On a grinding machine the right-hand sliding door opens into a pocket beside the doorway. A wall must part this oily space from the dry housing of the control console in front of it. It closes an opening in a welded steel frame whose front faces lie in one plane. Measured from the floor and from the machine's middle, the sill rail's top is at 974 mm, the upper rail's underside at 2,158 mm, and the right post's inner side at 1,338 mm. On the left there is no post: the housing's side sheet, 535 to 537 mm from the middle, ends 3 mm in front of the frame's plane and is fitted later. Screw heads on the moving door pass 5 mm behind that plane. The wall carries no load but meets oil mist and splashes. Forty are needed a year.

The wall only has to keep oil out, so one flat sheet of 2 mm mild steel does, cut by laser and painted. It lies on the front of the frame, which leaves the whole 5 mm behind the frame's plane to the door's screw heads. A stiffening fold to the rear would reach into the door's path, so the back stays flat.

The sheet laps the sill rail, the upper rail and the right post by 25 mm each, enough for a weld along the edge and for a frame that is a few millimetres out. That makes it 825 wide and 1,234 high.

The left edge stands at 538 mm, 1 mm beyond the housing's side sheet, and the wall's face stays 1 mm behind that sheet's end. The housing can therefore be fitted later without catching. The price is a narrow gap there and a long free edge. Left open, the gap, 1 mm sideways and 1 mm in depth, lets mist and creeping oil into the dry housing along the edge's whole 1,234 mm. Once the housing is fitted, a 3 mm bead of oil-resistant sealant therefore closes it from the sill rail to the upper rail. The bead is laid from in front of the shut door, and fills the 3 mm step between the side sheet's end and the frame's plane. It is smoothed off so that none stands behind that plane, where the door's screw heads pass. The edge's last 25 mm at top and bottom lie beyond the nozzle's reach, so both ends of the bead are pressed well into the corners at the rails. Whoever takes the housing off must cut the bead, and lay a new one afterwards.

The part in build123d (millimetres):

```python
"""Door pocket wall."""

from build123d import *

def mid(span):
    return sum(span) / 2


SHEET = 2
RIGHT = 1380
SILL = 976
ROOF = 2200
JAMB = 535  # half the door opening
X_RIGHT = (RIGHT - 42, RIGHT - 2)
Y_FRONT = (2, 42)
Z_SILL = (SILL - 42, SILL - 2)
Z_EAVE = (ROOF - 42, ROOF - 2)


def block(x, y, z, mode=Mode.ADD):
    with Locations((mid(x), mid(y), mid(z))):
        Box(abs(x[1] - x[0]), abs(y[1] - y[0]), abs(z[1] - z[0]), mode=mode)


with BuildPart() as part:  # it parts the wet room from the console housing; a bead of sealant closes its left edge
    block((JAMB + 3, X_RIGHT[0] + 25), (Y_FRONT[0] - SHEET, Y_FRONT[0]), (Z_SILL[1] - 25, Z_EAVE[0] + 25))

result = part.part
```
